Dirt enters a robot vacuum's dust box through an upright pipe. Something must close the pipe when the fan stops, or the dirt falls back to the floor. Dimensions are from the centre of the pipe's mouth, in mm.

- Mouth: 44.3 × 5.3, with a flat edge 1.2 wide round it, facing up.
- Two plastic studs, 2.8 thick, at x ±13, y +9.0. They can be headed over with heat. Their support is level with the mouth.
- The box's front wall stands at y +13.8, its cover 6.2 above the mouth.
- The fan offers 300 Pa in all, of which opening should cost no more than about 50.
- It opens about 25° at each start, amid dust, hair and damp.
- 200,000 robots a year, one in each.

So little pressure is available that a hinge with friction would be a risk. A thin sheet that bends has none. Silicone stays supple and doesn't take a set easily, and a flat shape can be die-cut without a mould.

The blade is 47 × 8 mm, which overlaps the mouth by 1.3 mm all round. At 0.5 mm thick it weighs about 0.2 g, and 9 Pa on the mouth carry that. Bending adds to it, and I estimate 35 Pa in all, still to be tested.

Two straps, only 4 mm wide, join the blade to its ears, so that little material has to bend. The ears are 9 mm square, with 3.0 mm holes for the studs, and leave room for the staked heads. Their front edges stop 0.3 mm short of the box's wall. At 25° the blade rises 3.6 mm and stays clear of the cover.

CAD program (build123d, mm):

```python
"""Inlet flap. Its underside is z = 0, and the centre of the pipe's mouth lies at x 0, y -1.1."""

from functools import cache
from build123d import *

PLAY = 0.2
SLOT_Y = -1.1
SLOT_L = 44.0
SLOT_W = 5.0
FLAP_T = 0.5
FLAP_LAP = 1.5
FLAP_STRAP_W = 4.0
FLAP_EAR_D = 9.0
STUD_X = 13.0
STUD_Y = 7.9
STUD_D = 2.8
SIDES = (1, -1)
STUDS = [(s * STUD_X, STUD_Y) for s in SIDES]


def panel(x0, x1, y0, y1, corner=0.0):
    with BuildSketch() as outline:
        with Locations(((x0 + x1) / 2, (y0 + y1) / 2)):
            Rectangle(abs(x1 - x0), abs(y1 - y0))
        if corner:
            fillet(outline.vertices(), corner)
    return outline.sketch


def slot_outline(grow=0.0):
    return panel(-SLOT_L / 2 - grow, SLOT_L / 2 + grow, SLOT_Y - SLOT_W / 2 - grow, SLOT_Y + SLOT_W / 2 + grow, 2 + grow)


@cache
def make_inlet_flap():
    """The air lifts it off the standpipe; its straps lay it back when the fan stops, and dirt presses it shut."""
    with BuildPart() as flap:
        with BuildSketch():
            add(slot_outline(FLAP_LAP))
            with Locations(*STUDS):
                Rectangle(FLAP_STRAP_W, STUD_Y - SLOT_Y, align=(Align.CENTER, Align.MAX))
                RectangleRounded(FLAP_EAR_D, FLAP_EAR_D, 1)
                Circle((STUD_D + PLAY) / 2, mode=Mode.SUBTRACT)
        extrude(amount=FLAP_T)
    return flap.part


result = make_inlet_flap()
```
